We want a tray that slides a small circuit board into a hand plate and comes out again for service, ten a year. Measure x forward from the slot's rear wall, y from its middle and z up from the plate's underside. The slot is 31 mm wide and open at front and bottom. Its side grooves make it 33 mm wide from z = 1.25 to 4.25. The groove on the negative side has a notch, 1 mm deeper, from x = 1.05 to 3.25, reachable from below. From y = 3.5 to 15.5 the slot runs 4.5 mm further back. The board is 15 × 26 × 1.2 mm, centred at x = 8.25, with its underside at z = 3.4 so that its plug meets a fixed socket. It has M2 holes at x = 4.45, y = 2.2 and 9.6, and solder joints underneath: two rows of four, 2.54 mm apart both ways, centred at x = 3.68, y = -6.5, and a row of four pairs at x = 11.15, each pair 1.25 mm apart and centred at y = -9, -3, 3 and 9. The underside faces the skin, and pulling on plugs must not draw the tray out.

Guiding, latching and holding the board all fit in one PETG print. It is made on its floor, so the latch bends along the layers.

The tray is 30.5 mm wide, leaving 0.25 mm a side. Ribs 1 mm high run in the grooves, with chamfered leading ends. The floor is 3.4 mm thick, which sets the board's height and leaves depth for 2.2 mm reliefs under the solder joints. Two M2 nuts sit in hexagons from below. The screw holes are slots, but the hexagons let the nuts move only 0.14 mm each way along them, so the board shifts little more than that and plain 2.4 mm holes would do as well.

For the latch I cut one side wall free from the floor and from the board's pocket, leaving an arm rooted at the front. Its barb stands 1 mm out and bends in by 0.75 mm on entry. Over 12 mm that strains the ribbed arm by about 1.7 %, which PETG stands. A blade from below releases it, and a nail nick in the floor helps to draw the tray. A block at the rear fills the slot's deeper part.

The part in FreeCAD (millimetres):

```python
"""Cartridge. The tray that carries the connector board into the hand piece.

The axes run as in the brief, whose origin lies here at x = 179.05, y = -5.5, z = -2.
"""

import math

import FreeCAD as App
import Part
from FreeCAD import Vector

SLIDE_PLAY = 0.25
M2_CLEAR = 2.4
NUT_AF = 4
SPLINT_T = 2
CARTRIDGE_X, CARTRIDGE_Y, CARTRIDGE_W, CARTRIDGE_FLOOR, CARTRIDGE_WALL = (179.3, 196), -5.5, 30.5, 1.4, 4
CARTRIDGE_SIDES = (CARTRIDGE_Y - CARTRIDGE_W / 2, CARTRIDGE_Y + CARTRIDGE_W / 2)
RIB_Z, RIB_OUT, RIB_LEAD, HOOD_X, HOOD_Y, HOOD_TOP = (-0.5, 2), 1, 0.8, (174.8, 179.5), -1.7, 7.6
RELIEF_Z, RELIEF_ROUND, CARTRIDGE_SLOT, NUT_SEAT_Z, NAIL_NICK = -0.8, 1.3, 3, 0.2, (192.5, 194, 5, 1.2)
LATCH_T = 0.9
LATCH_ROOT = 194
LATCH_BARB = 1
LATCH_XS = (2.4, 2.9)
LINK_BOARD, LINK_X, LINK_HOLES = (15, 26), 187.3, [(-3.8, 2.2), (-3.8, 9.6)]
HEADER_PITCH = 2.54
HEADER_WAYS = 4
HEADER_AT = (-3.3, -6.5)
SOCKET_Y = CARTRIDGE_Y + HEADER_AT[1]
PICO_X = 2.9
PICO_YS = (-9, -3, 3, 9)
PICO_PITCH = 1.25


def outline(points, z0, z1):
    """A prism on the polygon through the points."""
    corners = [Vector(x, y, z0) for x, y in points]
    return Part.Face(Part.makePolygon(corners + corners[:1])).extrude(Vector(0, 0, z1 - z0))


def block(x0, x1, y0, y1, z0, z1):
    """A box between two corners."""
    return Part.makeBox(x1 - x0, y1 - y0, z1 - z0, Vector(x0, y0, z0))


def pocket(x, y, length, width, z0, z1):
    """A box centred on x, y."""
    return block(x - length / 2, x + length / 2, y - width / 2, y + width / 2, z0, z1)


def slot(x, y, length, width, z0, z1):
    """A slot along x with round ends, centred on x, y."""
    r, s = width / 2, (length - width) / 2
    a, b = Vector(x - s, y - r, z0), Vector(x + s, y - r, z0)
    c, d = Vector(x + s, y + r, z0), Vector(x - s, y + r, z0)
    wire = Part.Wire([
        Part.LineSegment(a, b).toShape(),
        Part.Arc(b, Vector(x + s + r, y, z0), c).toShape(),
        Part.LineSegment(c, d).toShape(),
        Part.Arc(d, Vector(x - s - r, y, z0), a).toShape(),
    ])
    return Part.Face(wire).extrude(Vector(0, 0, z1 - z0))


def hexagon(x, y, across_flats, z0, z1):
    """A hexagonal prism with a corner on +x, centred on x, y."""
    r = across_flats / 2 / math.cos(math.pi / 6)
    angles = [i * math.pi / 3 for i in range(6)]
    return outline([(x + r * math.cos(a), y + r * math.sin(a)) for a in angles], z0, z1)


(x0, x1), (near, far), under = CARTRIDGE_X, CARTRIDGE_SIDES, -SPLINT_T
holes, half = [(LINK_X + x, CARTRIDGE_Y + y) for x, y in LINK_HOLES], LINK_BOARD[1] / 2 + SLIDE_PLAY

tray = block(x0, x1, near, far, under, CARTRIDGE_WALL)
rib, tip = near - RIB_OUT, near - RIB_OUT - LATCH_BARB
ribs = outline([
    (x0, rib + RIB_LEAD),
    (x0 + RIB_LEAD, rib),
    (x0 + LATCH_XS[0], tip),
    (x0 + LATCH_XS[1], tip),
    (x0 + LATCH_XS[1], rib),
    (x1, rib),
    (x1, far + RIB_OUT),
    (x0 + RIB_LEAD, far + RIB_OUT),
    (x0, far + RIB_OUT - RIB_LEAD),
], *RIB_Z)
tray = tray.fuse(ribs).removeSplitter()

tray = tray.cut(block(x0, x1, CARTRIDGE_Y - half, CARTRIDGE_Y + half, CARTRIDGE_FLOOR, CARTRIDGE_WALL))
tray = tray.cut(block(x0, LATCH_ROOT, near + LATCH_T, CARTRIDGE_Y - half, under, CARTRIDGE_WALL))  # frees the near wall as the latch's spring
tray = tray.cut(block(*NAIL_NICK[:2], CARTRIDGE_Y - NAIL_NICK[2], CARTRIDGE_Y + NAIL_NICK[2], under, under + NAIL_NICK[3]))
tray = tray.fuse(block(*HOOD_X, HOOD_Y, far, under, HOOD_TOP)).removeSplitter()

# reliefs for the solder joints
tray = tray.cut(pocket(LINK_X + HEADER_AT[0] - HEADER_PITCH / 2, SOCKET_Y,
                       HEADER_PITCH + 2 * RELIEF_ROUND, (HEADER_WAYS - 1) * HEADER_PITCH + 2 * RELIEF_ROUND,
                       RELIEF_Z, CARTRIDGE_FLOOR))
tray = tray.cut(pocket(LINK_X + PICO_X, CARTRIDGE_Y,
                       2 * RELIEF_ROUND, PICO_YS[-1] - PICO_YS[0] + PICO_PITCH + 2 * RELIEF_ROUND,
                       RELIEF_Z, CARTRIDGE_FLOOR))

for x, y in holes:
    tray = tray.cut(slot(x, y, CARTRIDGE_SLOT, M2_CLEAR, under, CARTRIDGE_FLOOR))
    tray = tray.cut(hexagon(x, y, NUT_AF + SLIDE_PLAY, under, NUT_SEAT_Z))

result = tray.removeSplitter()
Part.show(result)
```
